We hang a drone's cargo box on two hooks, fixed to one long shaft. I need the support that carries this shaft beside each hook. The same part should serve front and rear: 200 a year.

Origin on the shaft's axis, x across the aircraft, y up.
- Floor plate at y = -12, with clearance holes for M3 screws from below at x = -9 and x = 40. Upper plate at y = 46.
- The shaft runs in a flanged bush, 8 mm outside, with a 5 mm body.
- Front only: a 3 mm pin at (42, 14) anchors the hooks' return spring, which pulls with up to 15 N toward the shaft.
- Rear only: a microswitch is held by two M2 screws at (12.5, 14) and (12.5, 23.5). Its body covers x = 5 to 15 and y = 9 to 29.

The worst load is 140 N downward on the shaft, when the parachute opens. Damp air, -20 to 55 °C.

All the interfaces lie in one plane, so a flat plate standing on edge does the job. I mill it from 6 mm 6061-T6, with the bush, pin and switch holes made in the same setting so that they stay true to each other.

Six millimetres covers the bush's 5 mm body, and leaves 1.5 mm beside each M3 thread tapped into the foot. The shaft's 140 N on 8 × 5 mm is only 3.5 MPa.

The foot runs from x = -14 to 47, just past both screws. They stand 49 mm apart, so the spring's 15 N, acting 26 mm above the floor, adds only 8 N at a screw.

The outline rises to y = 28 behind the switch and slopes down to 18 over the spring's anchor. A 19 × 24 mm window between them removes metal that carries little. Drilling both sets of holes in every piece gives one part number for front and rear.

CAD program (CadQuery, mm):

```python
"""Latch pedestal. Carries the shaft's bush, with the spring's anchor at the front hook and the switch at the rear one."""

import cadquery as cq

PITCH = {2: 0.4, 3: 0.5, 4: 0.7, 5: 0.8, 7: 0.75, 10: 1}  # thread diameter: pitch; only M3's is used here
M3_DEPTH = 7.5
FLOOR_Z = 308
BUSH_D = 8
LATCH_Z = 320
HOOK_TAIL = 14
SPRING_PIN_D = 3
SPRING_ANCHOR_Y = 42
PEDESTAL_T = 6
PEDESTAL_SCREW_YS = (-9, 40)
SWITCH_SCREWS = [(12.5, 14), (12.5, 23.5)]

low = FLOOR_Z - LATCH_Z


def tap(d, points, depth):
    """Blind threads up from the pedestal's foot, their cores drilled three pitches deeper."""
    foot = cq.Workplane("XZ", origin=(0, low, 0)).pushPoints(points)
    thread = foot.circle(d / 2).extrude(-depth)
    core = foot.circle((d - PITCH[d]) / 2).extrude(-(depth + 3 * PITCH[d]))
    return thread.union(core)


window = (
    cq.Workplane("XY")
    .center(26.5, 5)
    .rect(19, 24)
    .extrude(PEDESTAL_T)
    .edges("|Z")
    .fillet(4.5)
)

pedestal = (
    cq.Workplane("XY")
    .polyline([
        (-14, low),
        (SPRING_ANCHOR_Y + 5, low),
        (SPRING_ANCHOR_Y + 5, HOOK_TAIL + 4),
        (16, 28),
        (7, 28),
        (-14, 2),
    ])
    .close()
    .extrude(PEDESTAL_T)
    .edges("|Z and (not <Y)")
    .fillet(3)
    .cut(window)
    .faces(">Z")
    .workplane(origin=(0, 0, 0))
    .pushPoints([(0, 0)])
    .hole(BUSH_D)
    .pushPoints([(SPRING_ANCHOR_Y, HOOK_TAIL)])
    .hole(SPRING_PIN_D)
    .pushPoints(SWITCH_SCREWS)
    .hole(2)
    .cut(tap(3, [(y, PEDESTAL_T / 2) for y in PEDESTAL_SCREW_YS], M3_DEPTH))
)

result = pedestal
```
